Each thigh of a small walking robot has a plate on its inner side that links the hip's pivot pin to the knee's, 80 mm apart; two are needed a year. Each pin carries a flanged ball bearing, 4 × 8 × 3 mm with a flange 9.2 × 0.6 on the side away from the leg, and a retainer disc 17.6 across and 2 thick holds that flange with four M2x6 screws on a 9 mm square. Measured from the face of the hip and shin blocks, which swing past the plate, the bearings lie from 2.6 to 5.6 mm out; a hard landing puts 45 N through the plate, and four flat servo leads, 18 mm wide together, have to be tied to it halfway.

This is a strut between two bearings, so its shape follows from them: a slot outline, 80 mm between centres and 30 wide, in 6 mm acetal. It runs 1 mm clear of the blocks.

The thickness is used up at each end. A recess 17.8 across and 2 deep takes the retainer flush, and the remaining 4 mm holds the bearing in an 8 mm bore and gives the M2 screws their full 4 mm of thread. The bore's 0.3 mm lead-in leaves the bearing 2.1 mm of seat, and at 45 N it presses there with 45 / (8 × 2.1) = 2.7 MPa, which is little for acetal.

Round the recess 6 mm of plate is left. Both recesses and bores open to the same face, so they are milled in one setting and their distance is true. The middle stays plain, and the leads lie flat on it under a tie.

The model, in CadQuery:

```python
"""Thigh inner. The hip's axis is z, and the knee's lies at x = 80. The face of the blocks is at z = -35, and out from it is -z."""

import cadquery as cq

PLATE = 6
LEAD_IN = 0.3
SERVO_DEPTH = 30
SPAN = SERVO_DEPTH - 1  # between the two plates of a block: the case sits 1 deep in the second
BASE_OUT = -SPAN - PLATE  # that plate's outer face
IDLER = BASE_OUT - 1  # the inner face of the plate that carries the bearing
BEARING_D = 8
BEARING_SEAT = IDLER - 4  # the floor of the round recess
RETAINER_D = 17.6
RETAINER_SQUARE = 9
THIGH = 80
THIGH_R = 15


def grid(x, dx, dy):
    return [(x + i * dx / 2, j * dy / 2) for i in (-1, 1) for j in (-1, 1)]


AXIS = [(0, 0)]
SECOND_JOINT = [(THIGH, 0)]  # the knee, on the thigh
JOINTS = AXIS + SECOND_JOINT
RETAINER_HOLES = [p for x, _ in JOINTS for p in grid(x, RETAINER_SQUARE, RETAINER_SQUARE)]


def facing_out(z):
    """A workplane at z that looks along -z, so that holes run inward from it."""
    return cq.Workplane(cq.Plane(origin=(0, 0, z), xDir=(1, 0, 0), normal=(0, 0, -1)))


def thigh_blank(z):
    return (
        cq.Workplane("XY", origin=(THIGH / 2, 0, z))
        .slot2D(THIGH + 2 * THIGH_R, 2 * THIGH_R)
        .extrude(PLATE)
    )


def bearing_seats(body, thick=PLATE):
    return (
        body.copyWorkplane(facing_out(IDLER - thick))
        .pushPoints(JOINTS)
        .hole(RETAINER_D + 0.2, BEARING_SEAT - (IDLER - thick))
        .copyWorkplane(facing_out(BEARING_SEAT))
        .pushPoints(JOINTS)
        .cskHole(BEARING_D, BEARING_D + 2 * LEAD_IN, 90)
        .copyWorkplane(facing_out(BEARING_SEAT))
        .pushPoints(RETAINER_HOLES)
        .hole(2)
    )


result = bearing_seats(thigh_blank(IDLER - PLATE))
```
